- Keeps drizzle out of the joint between the two halves of a camera head's electronics box.
- Datum: middle of the joint. Both halves are 86 x 59 mm here with 5 mm corners, and their inner room is 72 x 54 mm.
- The faces stand 1.3 mm apart when the box is closed; the halves stop on two tubes, not on the seal.
- The tubes' inner sides are 30 mm from the middle, left and right.
- Four 3 mm screws cross the joint at (±39.5, ±20).
- At one short end, 33 mm of the lid's edge is a soft foam seal for the leads, 12.2 mm high in a recess 12 mm deep.
- The box is opened now and then for service.
- The halves are printed nylon and milled aluminium, so neither face is perfectly flat.
- 20 a year.

The gap is fixed at 1.3 mm by the tubes, so the seal has to be soft enough to fill it without pushing the halves apart. The rim is only 2.5 mm wide along the sides, too narrow for an O-ring groove with walls. A flat gasket of closed-cell foam fits, and takes up the unevenness of a printed face.

At 2 mm thick it is squeezed by (2 - 1.3) / 2 = 35 %. That closes the pores against the faces and still lets the foam recover when the box is opened.

Over the leads' seal foam presses on foam. With that seal 12.2 mm high, 12.2 + 2 = 14.2 mm of foam stands in 12 + 1.3 = 13.3 mm, so with equally soft foams the squeeze is only 0.9 / 14.2 = 6 %, too little to count on against drizzle. So I ask the designer of the leads' seal to make it 4 mm higher, 16.2 mm, and of the gasket's foam, which gives (18.2 - 13.3) / 18.2 = 27 %. The gasket runs on over it, flat and 2 mm thick as elsewhere.

The outline follows the halves, 86 x 59, half a millimetre clear of the tubes. The window matches the room. At the ends the rim is 7 mm wide, and the 3 mm screw holes sit in the middle of it with 2 mm of foam on either side. The holes fit the screws closely, so little water creeps along them.

Twenty a year don't need a punch: a laser cuts the sheet straight from the drawing.

The part in CadQuery (millimetres):

```python
"""Box gasket. Closed-cell foam, squeezed by a third"""

import cadquery as cq

BOX_HALF_H = 43
BOX_HALF_W = 29.5
BOX_SCREW = (39.5, 20)
BOX_ROOM = (36, 27)
GASKET_T = 2


def box_room(low, high):
    return (
        cq.Workplane("XY", origin=(0, 0, low))
        .rect(2 * BOX_ROOM[0], 2 * BOX_ROOM[1])
        .extrude(high - low)
        .edges("|Z")
        .fillet(4.2)
    )


gasket = (
    cq.Workplane("XY")
    .rect(2 * BOX_HALF_H, 2 * BOX_HALF_W)
    .extrude(GASKET_T)
    .edges("|Z")
    .fillet(5)
    .cut(box_room(0, GASKET_T))
)

screw_holes = (
    cq.Workplane("XY")
    .rarray(2 * BOX_SCREW[0], 2 * BOX_SCREW[1], 2, 2)
    .circle(3 / 2)
    .extrude(GASKET_T)
)

result = gasket.cut(screw_holes)
```
